A hand drill turns a cylinder hone through this part. Its rear end is gripped by a three-jaw chuck that opens to 10 mm; its front end holds an 8 mm flexible shaft of wound wire, of which the last 12 mm are available for the joint. The joint must carry 2 N m clockwise and stay tight while the shaft bends by up to 5 degrees just ahead of it. The part may be up to 45 mm long. It gets wet with oil and kerosene and lies in damp workshops; 20,000 are needed a year.

Two plain steps do the job: a socket 11 mm across and 24 mm long, and a chuck end 8 mm across and 14.5 mm long. The 11 mm step can't enter a 10 mm chuck, so it also sets how deep the shank goes in. At 2 N m the chuck end sees only 20 MPa of shear.

I cold head it from C10C, which is ductile enough to crimp, and plate it with zinc. The socket is 8.2 mm in bore and 12 mm deep, about one and a half diameters, which a punch can form. A lead-in guides the wires. After the shaft is in, six flats 10.2 mm across are pressed over 10 mm of length, and the 1.4 mm wall closes on the wires. The outer edges at both steps are rounded to 1 mm.

The part in OpenSCAD (millimetres):

```openscad
// Shank.

$fn = 96;

EDGE = 0.5;  // broken edges
SOCKET_D = 11;
CRIMP_AF = 10.2;
CRIMP_L = 10;
SOCKET_BORE = 8.2;  // before crimping
CRIMP_BORE = 7.7;  // after crimping
SOCKET_DEPTH = 12;
SHANK_L = 38.5;
SHANK_SOCKET_L = 24;
CHUCK_D = 8;  // for a 10 mm (3/8 inch) drill chuck

crimped = true;
eps = 0.01;

// What a socket lacks, from its mouth inward: its bore with a lead-in and,
// once it is crimped on the flexible shaft, six flats.
module socket_room(crimped) {
    translate([0, 0, -eps])
        cylinder(d = crimped ? CRIMP_BORE : SOCKET_BORE, h = SOCKET_DEPTH + eps);

    if (crimped) {
        // the bore keeps its width beyond the crimp
        translate([0, 0, CRIMP_L])
            cylinder(d = SOCKET_BORE, h = SOCKET_DEPTH - CRIMP_L);

        // flats
        translate([0, 0, -eps])
            linear_extrude(CRIMP_L + eps)
                difference() {
                    circle(r = SOCKET_D);
                    rotate(30)
                        circle(d = CRIMP_AF / cos(30), $fn = 6);
                }
    }

    // lead-in
    translate([0, 0, -eps])
        cylinder(
            r1 = SOCKET_BORE / 2 + EDGE + eps,
            r2 = SOCKET_BORE / 2 - EDGE,
            h = 2 * EDGE + eps
        );
}

// Upright rod with its top edge rounded.
module rod(d, l, r = 2 * EDGE) {
    rotate_extrude()
        hull() {
            square([d / 2, l - r]);
            square([d / 2 - r, l]);
            translate([d / 2 - r, l - r])
                circle(r = r);
        }
}

module shank() {
    difference() {
        union() {
            rod(SOCKET_D, SHANK_SOCKET_L);
            rod(CHUCK_D, SHANK_L);
        }
        socket_room(crimped);
    }
}

shank();
```
